- Holds the countershaft of a two-stage belt drive in a robot arm, and slides to tension the second stage's belt, the lower one.
- Datum: countershaft axis at mid-travel; z = 0 on the arm's floor; +x tightens the belt.
- Bearings: two 6000 (10 × 26 × 8 mm), from z = −7 to 1 and from 11 to 19.
- Belts: 279 N toward −x at z = −27; 93 N toward +x at z = 37.5, both at peak and before pretension.
- Floor: an opening 35.4 mm along x and 32.4 mm wide, with round ends; M5 threads at y = ±37; a recess 22 × 92 mm round them, sunk 2 mm to z = 0.
- Two upright M6 countersunk screws in the floor at x = −13.5, y = ±35, turned from above, with 90° heads 13.4 mm across.
- Travel: 1.5 mm each way.
- Pulley hubs turn below z = −10 and above z = 23.5.
- 300 a year.

Both belts overhang the bearings, so the pair loads itself heavily: about 770 N on the lower one and 580 N on the upper, before pretension. One bore for both keeps them in line. It is 26 mm in a 32 mm barrel, with a 2 mm lip below and a circlip groove above.

The barrel runs from z = −9 to 22.5, which leaves 1 mm to each pulley hub. A bar 18 × 90 × 11 mm lies on the floor and takes the M5 screws in slots 3 mm longer than their width.

The upright screws do the pushing. Their cone heads bear in conical seats cut 2 mm into the bar's edge and wedge the housing toward +x as they go down.

It is milled from a 6061 block, with bore, groove, slots and seats in one set-up so that they agree. Fillets of 2 mm join bar and barrel. At full travel toward +x they clear the corners where the floor's recess meets its opening by 0.12 mm. Fillets of 4.5 mm would strike those corners after 1.36 mm, 0.14 mm short of the 1.5 mm needed.

CAD program (OpenSCAD, mm):

```openscad
// Bearing housing. Two upright jack screws, turned from above, wedge it along its slots with their cone heads to tension the lower belt. Here z = 0 is the barrel's lower end, 9 mm below the arm's floor.

$fn = 96;
eps = 0.01;

LEAD_IN = 0.5;
CLEAR_M5 = 5.5;
OUTER_Z = 360;
IDLER_PAD = 10;
BEARING_OD = 26;
BEARING_W = 8;
BEARING_GAP = 10;
BEARING_Z = 363;
BEARING_SHOULDER = 22;
HOUSING_D = 32;
HOUSING_Z = 361;
HOUSING_H = 31.5;
HOUSING_BAR = [18, 90, 11];
HOUSING_SCREWS = 74;
HOUSING_TRAVEL = 3;
HOUSING_JACK_Y = 35;
JACK_SEAT_D = 18;
JACK_SEAT_DEPTH = 2;
CLIP_GROOVE = 27.2;
CLIP_SLOT = 1.3;

HOUSING_LIP = BEARING_Z - HOUSING_Z;
HOUSING_BAR_Z = OUTER_Z + IDLER_PAD - HOUSING_Z;
HOUSING_BLEND = 2;  // the blend clears the corners of the floor's recess at full travel
CLIP_Z = HOUSING_LIP + 2 * BEARING_W + BEARING_GAP;
HOUSING_BAR_TOP = HOUSING_BAR_Z + HOUSING_BAR[2];
JACK_SEAT_X = JACK_SEAT_DEPTH - (HOUSING_BAR[0] + JACK_SEAT_D) / 2;

// A slot along x, centred on the origin.
module slot(length, width) {
    hull()
        for (side = [-1, 1])
            translate([side * (length - width) / 2, 0])
                circle(d = width);
}

// Fills the corner between the barrel and the bar, in the first quadrant.
module blend() {
    x = HOUSING_BAR[0] / 2 + HOUSING_BLEND;
    y = sqrt(pow(HOUSING_D / 2 + HOUSING_BLEND, 2) - x * x);
    difference() {
        polygon([[0, 0], [x, y], [0, y]]);
        translate([x, y])
            circle(HOUSING_BLEND);
    }
}

module bar_plan() {
    rotate(90)
        slot(HOUSING_BAR[1], HOUSING_BAR[0]);
    for (mx = [0, 1], my = [0, 1])
        mirror([mx, 0])
            mirror([0, my])
                blend();
}

// Shoulder, bearing seat, clip groove and lead-in.
module bearing_bore() {
    rotate_extrude()
        polygon([
            [0, -eps],
            [BEARING_SHOULDER / 2, -eps],
            [BEARING_SHOULDER / 2, HOUSING_LIP],
            [BEARING_OD / 2, HOUSING_LIP],
            [BEARING_OD / 2, CLIP_Z],
            [CLIP_GROOVE / 2, CLIP_Z],
            [CLIP_GROOVE / 2, CLIP_Z + CLIP_SLOT],
            [BEARING_OD / 2, CLIP_Z + CLIP_SLOT],
            [BEARING_OD / 2, HOUSING_H - LEAD_IN],
            [BEARING_OD / 2 + LEAD_IN + eps, HOUSING_H + eps],
            [0, HOUSING_H + eps]
        ]);
}

difference() {
    union() {
        cylinder(d = HOUSING_D, h = HOUSING_H);
        translate([0, 0, HOUSING_BAR_Z])
            linear_extrude(HOUSING_BAR[2])
                bar_plan();
    }

    bearing_bore();

    for (side = [-1, 1]) {
        translate([0, side * HOUSING_SCREWS / 2, -eps])
            linear_extrude(HOUSING_H + 2 * eps)
                slot(CLEAR_M5 + HOUSING_TRAVEL, CLEAR_M5);

        translate([JACK_SEAT_X, side * HOUSING_JACK_Y, HOUSING_BAR_TOP - JACK_SEAT_D / 2])
            cylinder(r1 = 0, r2 = JACK_SEAT_D / 2 + eps, h = JACK_SEAT_D / 2 + eps);
    }
}
```
